Radio noise from a 25 Gb/s circuit would escape through the passage where a fibre ribbon leaves its metal housing. Close that passage round the ribbon. Datum, mm: ribbon's nominal axis.
- The housing splits into two halves. Together they form a slot across the passage, 9.8 wide, 1.2 long, and from 3.2 below the axis to 3.2 above.
- Ribbon: 3.1×0.3, up to 0.1 off the axis. Any pressure would disturb its free bow, so nothing may touch it.
- The halves close vertically, with the ribbon already in place.
- Electrical contact is needed with both halves.
- 0 to 70 °C.
- 200,000 housings a year.

Two equal half frames, one stuck in each housing half, close round the ribbon without threading it. I die-cut them from 1 mm conductive silicone sheet: a flat outline needs no mould.

Each piece is 9 wide and 3.5 high in a space of 3.2, so closing squeezes it by 0.3, about 9 percent, and presses it against the housing and its partner. Any adhesive on its back must conduct too, or it would insulate the piece from the housing. A notch 3.6 wide and 0.8 deep faces the ribbon. Squeezed, the two notches leave a window of about 3.6 x 1.0. That is 0.25 a side in width and, with the ribbon 0.1 off its axis, still about 0.25 in height. I accept that small opening, because a closed seal would press on the fibres. The slot leaves 0.4 beside each piece, more than the 0.25 beside the ribbon, so the slot alone does not keep the notch clear of it. A jig must centre each piece in the slot within 0.1 as it is stuck in.

The part in OpenSCAD (millimetres):

```openscad
// Ribbon seal.

$fn = 96;

RIBBON_W = 3.1;
SEAL_W = 9;
SEAL_H = 3.5;
SEAL_T = 1;
SEAL_NOTCH_W = RIBBON_W + 0.5;
SEAL_NOTCH_H = 0.8;
FILLET_R = 0.5;
eps = 0.01;

// Rectangle from x = 0 to h, centred on y, with its two corners at x = 0 rounded
module round_backed(h, w, r) {
    hull() {
        for (side = [-1, 1])
            translate([r, side * (w / 2 - r)])
                circle(r);
        translate([r, -w / 2])
            square([h - r, w]);
    }
}

module notch() {
    translate([SEAL_H - SEAL_NOTCH_H, 0])
        round_backed(SEAL_NOTCH_H + eps, SEAL_NOTCH_W, FILLET_R);
}

// Half a frame round the ribbon, its back at x = 0
module seal() {
    linear_extrude(SEAL_T)
        difference() {
            round_backed(SEAL_H, SEAL_W, FILLET_R);
            notch();
        }
}

seal();
```
